One branch of a surge protector needs a frame with a resin-potted varistor on its left and a dry thermal release on its right. Branches stand 10.4 apart. Datum: x = 0 on the varistor's seat, y rearward and z up from the rail's middle (mm).

- Housing: floor y = -2, walls z = ±20.3, front y = -56.5 at z = ±20.
- Varistor with electrodes and bonding sheet: 49 x 36 x 4.8, centre y = -28.15. A boss, 10.7 x 8.7 at its root, passes right at y = -26, z = -7; the release strip is soldered there at x = 0.9.
- Strip, 10 wide, leaves at the top, underside x = 2.1. Earth tail, 10 wide, leaves at the bottom, x = -6.1 to -6.6.
- Slider, 2.5 thick: runs 11 down from z = -8 at its lower end, guided by a groove 1.3 wide at y = -17. Its flag arm leaves in front. A jig key must hold it back during soldering.
- Two springs, 2.5 diameter, y = -39.5 and -12.5, z = -2 to 19, 4.7 N together.

The varistor may reach 200 °C. 240,000 yearly.

The heat next door rules out an unfilled plastic, so I use glass-filled, flame-retardant PA6-GF30 V0. It softens not far above 200 °C, so hot trips must be tested.

One 0.9 mm partition does most of the work. The mould parts there: one half forms the 6.6 mm deep varistor pocket, the other the 2.8 mm bay, with no undercut. Together they make 10.3 mm, which fits the pitch.

The pocket is 50.3 x 38 mm, leaving room for resin round the disc. Its rim is notched for the earth tail at x = -5.95, so resin must stay below that level.

In the bay, a rail 1 mm wide guides the slider and the lower wall stops it. A gap in the rail takes the jig's key. Pairs of fins form 2.9 mm channels that keep the long springs from buckling. Two toes reach forward to y = -56.3, so the housing's front holds the carrier down.

CAD program (FreeCAD, mm):

```python
"""Carrier."""

import math

import FreeCAD as App
import Part
from FreeCAD import Vector

CROWN = -60
FLOOR = -2
DRAFT = 0.5
PLAY = 0.2
LAND = 0.5
SLACK = 0.3  # where the tolerances of several pieces add up
WINDOW_Z = -11
POCKET, PARTITION, BAY, CARRIER_H, CARRIER_FRONT, CARRIER_WALL = 6.6, 0.9, 2.8, 40, -54.3, 1
TOE_Y = -56.3  # toes under the cover
CARRIER_L, BAY_Z = FLOOR - CARRIER_FRONT, CARRIER_H / 2 - CARRIER_WALL
DISC_Y = (FLOOR + CARRIER_FRONT) / 2
SHEET_T = 0.15
JOINT_Y, JOINT_Z, JOINT, JOINT_R, SOLDER_T = -26, -7, (9, 7), 1, 0.2
BOSS_H = SHEET_T + PARTITION - SOLDER_T
SILL_X = -5.95
STRIP_W = 10
RISE = 1.2
STROKE = 11
FIN = 1
SHOE_END = STROKE - BAY_Z
RAIL_Y = JOINT_Y + 9
RAIL_H = 1.4
FLAG = 7.4
TRIP_SPRING_D = 2.5
SEAT_Z = -2
TRIP_SPRING_Y = [JOINT_Y + y for y in (-13.5, 13.5)]
CHANNEL = TRIP_SPRING_D + 2 * PLAY + FIN
BACKLASH = 0.6  # room behind the armed slider, so that it never holds the foot off its solder
ARMING_KEY = (4, 2)  # a key of the soldering jig, which holds the slider back


def polygon(x, points):
    """A closed wire through points (y, z) in the plane at x."""
    corners = [Vector(x, y, z) for y, z in points]
    return Part.makePolygon(corners + corners[:1])


def rounded_rectangle(x, y, z, width, height, radius):
    """A wire in the plane at x, centred on (y, z)."""
    a, b = width / 2 - radius, height / 2 - radius
    arcs = []
    for i, (u, v) in enumerate(((a, b), (-a, b), (-a, -b), (a, -b))):
        angles = [math.radians(90 * i + turn) for turn in (0, 45, 90)]
        arcs.append([Vector(x, y + u + radius * math.cos(t), z + v + radius * math.sin(t)) for t in angles])
    edges = []
    for i, arc in enumerate(arcs):
        edges.append(Part.Arc(*arc).toShape())
        edges.append(Part.LineSegment(arc[2], arcs[(i + 1) % 4][0]).toShape())
    return Part.Wire(edges)


def drafted(outline, x, length, taper):
    """A solid along x from outline(x, grow), which narrows by the taper."""
    grow = -abs(length) * math.tan(math.radians(taper))
    return Part.makeLoft([outline(x, 0), outline(x + length, grow)], True, True)


def carrier_outline(x, grow):
    back, front, toe = FLOOR + grow, CARRIER_FRONT - grow, TOE_Y - grow
    outside, inside = CARRIER_H / 2 + grow, BAY_Z - grow
    return polygon(x, [
        (toe, -outside), (back, -outside), (back, outside), (toe, outside),
        (toe, inside), (front, inside), (front, -inside), (toe, -inside),
    ])


def pocket_outline(x, grow):
    return rounded_rectangle(
        x, DISC_Y, 0, CARRIER_L - 2 * CARRIER_WALL + 2 * grow, 2 * BAY_Z + 2 * grow, 1 + grow)


def bay_outline(x, grow):
    front, back = CARRIER_FRONT + CARRIER_WALL - grow, FLOOR - CARRIER_WALL + grow
    side = BAY_Z + grow
    low, seat = WINDOW_Z - FLAG / 2 - LAND - grow, SEAT_Z + BACKLASH + grow
    points = [(front, -side), (back, -side), (back, side)]
    for spring_y in reversed(TRIP_SPRING_Y):
        for y in (spring_y + CHANNEL / 2, spring_y - CHANNEL / 2):
            y0, y1 = y - FIN / 2 + grow, y + FIN / 2 - grow
            points += [(y1, side), (y1, seat), (y0, seat), (y0, side)]
    points += [(front, side), (front, seat), (CROWN - grow, seat), (CROWN - grow, low), (front, low)]
    return polygon(x, points)


def boss_opening(y):
    """The hole through the partition for the electrode's boss."""
    width, height = [size + 2 * (BOSS_H + PLAY) for size in JOINT]
    opening = rounded_rectangle(0, y, JOINT_Z, width, height, JOINT_R + BOSS_H)
    return Part.Face(opening).extrude(Vector(PARTITION, 0, 0))


carrier = drafted(carrier_outline, PARTITION, -(POCKET + PARTITION), DRAFT)
carrier = carrier.fuse(drafted(carrier_outline, PARTITION, BAY, DRAFT)).removeSplitter()
carrier = carrier.cut(drafted(pocket_outline, 0, -POCKET, -DRAFT))

# Bay of the disconnector, open in front for the flag's arm; two pairs of fins make the springs' channels
carrier = carrier.cut(drafted(bay_outline, PARTITION, BAY, -DRAFT))

# The slider's rail, with a gap in which the arming key holds the slider back until the solder has set
rail_l = CARRIER_H - CARRIER_WALL
rail = Part.makeBox(RAIL_H, FIN, rail_l, Vector(PARTITION, RAIL_Y - FIN / 2, -rail_l / 2))
key_w, key_h = ARMING_KEY
rail = rail.cut(Part.makeBox(
    RAIL_H, key_w, key_h, Vector(PARTITION, RAIL_Y - key_w / 2, SHOE_END + BACKLASH / 2 - key_h)))
carrier = carrier.fuse(rail).removeSplitter()
carrier = carrier.cut(boss_opening(JOINT_Y))

# Notches: above for the strip, below for the earth tail and for the neighbour's
notch_w, notch_h = STRIP_W + 2 * PLAY, 3 * CARRIER_WALL
for x, z in ((PARTITION + RISE, CARRIER_H / 2), (SILL_X - BAY, -CARRIER_H / 2), (PARTITION + BAY - SLACK, -CARRIER_H / 2)):
    carrier = carrier.cut(Part.makeBox(BAY, notch_w, notch_h, Vector(x, JOINT_Y - notch_w / 2, z - notch_h / 2)))

result = carrier.removeSplitter()
Part.show(result)
```
